- Surrounds the blade tips of a generator's radiator fan, so that air pushed forward doesn't slip back round them.
- It stands on the engine side of a flat shroud of 2 mm sheet, round an opening of 684 mm that is centred on the fan.
- Fan: 660 mm across, 2,077 rpm, 3 m³/s. At the tips the blades reach from 48 mm on the engine side of the shroud's face to 10 mm beyond it.
- The fan rides on the engine, the shroud on the skid. On its soft mounts the engine can carry the fan up to 11.6 mm sideways (3 + 334 x 6 / 974 + 590 x 6 / 540).
- A slotted guard cage of 352 mm inside radius surrounds this space. Air also enters through its slots, from 6 to 73 mm off the shroud's face.
- Warm, dusty air, some rain.
- 1,200 a year.

Without a ring, the tips would run past nothing but the 2 mm edge of the shroud, and air would leak back round them.

The bore is 692, which leaves 16 round the fan. The engine can use up 11.6 of that, and the other 4.4 is for play in the joints and for a rolled ring that is never quite round. A tighter ring would seal better but risk being struck: at 684, like the shroud's opening, only 0.4 would be left, while the shroud's screws alone have 0.5 of play in their holes. The edge of that opening could be struck just the same, so I ask the shroud's designer to open it to 692 too, flush with the ring.

The ring is 20 long. With the shroud's own thickness, it covers 22 of the 58 that the tips sweep. I stop there because the rest of the blade draws air from the side through the cage, and a longer ring would shut off more of those slots. It also stiffens the edge of the large opening.

It is a strip of 2 mm galvanised sheet, laser cut, rolled and seam welded, so no forming tool is needed at 1,200 a year. The same thickness as the shroud makes the two easy to weld together. They are then powder coated as one. The outside, at 348 radius, clears the cage by 4.

CAD program (FreeCAD, mm):

```python
"""Shroud ring."""

import FreeCAD as App
import Part
from FreeCAD import Vector

X = Vector(1, 0, 0)
T = 2  # sheet
FAN_D = 660
FAN_GAP = 16  # the engine can use up 11.6 of it
RING_L = 20

d = FAN_D + 2 * (FAN_GAP + T)
bore = FAN_D + 2 * FAN_GAP
span = (-RING_L, 0)
way = X

start = way * span[0]
length = span[1] - span[0]
outer = Part.makeCylinder(d / 2, length, start, way)
inner = Part.makeCylinder(bore / 2, length, start, way)

result = outer.cut(inner)
Part.show(result)
```
